Between a screw's head and a gripper's slider we need a washer that pulls the slider up with 240 N, while the slider can still turn against it.

Take the washer's upper face as datum. Above it, on the same axis, stand a sleeve's end face (4.1 mm bore, 4.89 mm outside) and the slider around it, with a bore chamfered to 5.6 mm. Below is an ISO 4762 M4 screw, with a 7 mm head and a fillet up to 4.7 mm wide under it. It clamps the washer on the sleeve with about 4.1 kN.

There is room for 1.9 mm of thickness before the screw's thread engagement gets too short. The joint moves between walls 8.16 mm apart, greased, indoors. Yearly need: 800.

Clamping force and sliding contact meet on one face. The sleeve's end presses with 4100 / 5.6 = 730 MPa, which would dent a soft washer and use up the slider's free play. So it is 420 stainless, turned and parted from bar, hardened, then ground on both faces.

The outside is 7.8 mm, to pass between the walls. With 0.2 mm chamfers, the ring that carries the slider runs from 5.6 to 7.4 mm, about 18 mm², so 240 N gives only 13 MPa on a greased face.

The bore is 4.1 mm. On the head's side it is countersunk to 4.8 mm, because the screw's fillet would otherwise ride on the edge and hold the head off the face. The washer is 1.5 mm thick, within the 1.9 mm available. It must be fitted with the countersink towards the head.

The model, in build123d:

```python
"""Thrust washer. Origin: the middle of the face that bears on sleeve and slider; +z points down, to the screw's head."""

from build123d import *

SLEEVE_BORE = 4.1
WASHER, WASHER_HEIGHT = 7.8, 1.5
WASHER_SINK = 4.8               # on the head's side; clears the fillet under an ISO 4762 M4 head (4.7)
FINE_EDGE = 0.2
UP = (Align.CENTER, Align.CENTER, Align.MIN)

with BuildPart() as washer:
    Cylinder(WASHER / 2, WASHER_HEIGHT, align=UP)
    chamfer(washer.edges().filter_by(GeomType.CIRCLE), FINE_EDGE)
    with Locations((0, 0, WASHER_HEIGHT)):
        CounterSinkHole(SLEEVE_BORE / 2, WASHER_SINK / 2, WASHER_HEIGHT, 90)

result = washer.part
```
